Once a turn, the spindle of a wafer prealigner must tell the controller where it stands. A small vane on the spindle's pulley does this by cutting the light in a fork sensor. Please design the vane.

Zero is the spindle axis and the underside of the pulley's rim:
- the rim has two M2 threads, 14 mm out from the axis and 3 mm to each side of the vane's centre line; inside them is a hub 20 mm across;
- the sensor reaches from 18.3 to 31.7 mm radius and its top lies 1.5 mm below the rim;
- its slot is 6 mm wide, centred at 25 mm radius, and open upward; the beam crosses 3.5 mm below the rim, and the slot's floor lies 8 mm below.

The spindle turns at up to 60 rpm, and the vane carries only its own weight. It works under a cover at room temperature. 300 a year.

The vane must squeeze through the 1.5 mm between rim and sensor and then drop into the slot. Thin sheet does both: 0.5 mm stainless steel 304, cut by laser and bent once. It leaves 1 mm over the sensor, needs no tool of its own and doesn't rust after cutting.

The foot is 11 mm wide and lies flat against the rim from 11 to 17 mm radius, 1 mm clear of the hub. Two screws hold it, so it can't swivel and shift the home position.

From there a tongue 4 mm wide runs outward and turns down at 25 mm radius, in the middle of the slot, with 2.75 mm free on each side. It reaches 6 mm below the rim. That is 2.5 mm past the beam, so the light is surely cut, and 2 mm short of the slot's floor.

The bend has an inner radius of 0.5 mm, equal to the sheet's thickness.

The part in build123d (millimetres):

```python
"""Home vane."""

from build123d import *

CLEARANCE = {1.6: 1.8, 2: 2.4, 2.5: 2.9, 3: 3.4, 4: 4.5, 8: 8.4}
WHEEL_HUB_D = 20
VANE_R, VANE_T, VANE_W, VANE_DROP, VANE_SCREWS = 25, 0.5, 4, 6, [(14, -3), (14, 3)]
Z = Vector(0, 0, 1)
UPRIGHT = (Align.CENTER, Align.CENTER, Align.MIN)


def aim(at, way, across=None):
    """A place at a point, with its z along way and its x along across."""
    return Plane(origin=at, x_dir=across, z_dir=way).location


def both(width, middle=0):
    return middle - width / 2, middle + width / 2


def pocket(x, y, z, radius, mode=Mode.SUBTRACT):
    with BuildPart(mode=Mode.PRIVATE) as cutter:
        with BuildSketch(Plane.XY.offset(z[0])), Locations((sum(x) / 2, sum(y) / 2)):
            RectangleRounded(x[1] - x[0], y[1] - y[0], radius)
        extrude(amount=z[1] - z[0])
    add(cutter.part, mode=mode)


def boss(at, way, d, length, mode=Mode.ADD):
    with Locations(aim(at, way)):
        Cylinder(d / 2, length, align=UPRIGHT, mode=mode)


def drill(at, way, d, depth):
    boss(at, way, d, depth, Mode.SUBTRACT)


root, out = WHEEL_HUB_D / 2 + 1, VANE_R + VANE_T / 2
with BuildPart() as vane:
    with BuildSketch(Plane.XZ) as side:
        Polygon((root, 0), (root, -VANE_T), (out - VANE_T, -VANE_T), (out - VANE_T, -VANE_DROP), (out, -VANE_DROP), (out, 0), align=None)
        fillet(side.vertices().sort_by_distance((out, 0, 0))[0], 2 * VANE_T)
        fillet(side.vertices().sort_by_distance((out - VANE_T, -VANE_T, 0))[0], VANE_T)
    extrude(amount=VANE_W / 2, both=True)
    pocket((root, root + 6), both(11), (-VANE_T, 0), 1, Mode.ADD)
    for at in VANE_SCREWS:
        drill((*at, 0), -Z, CLEARANCE[2], VANE_T)

result = vane.part
```
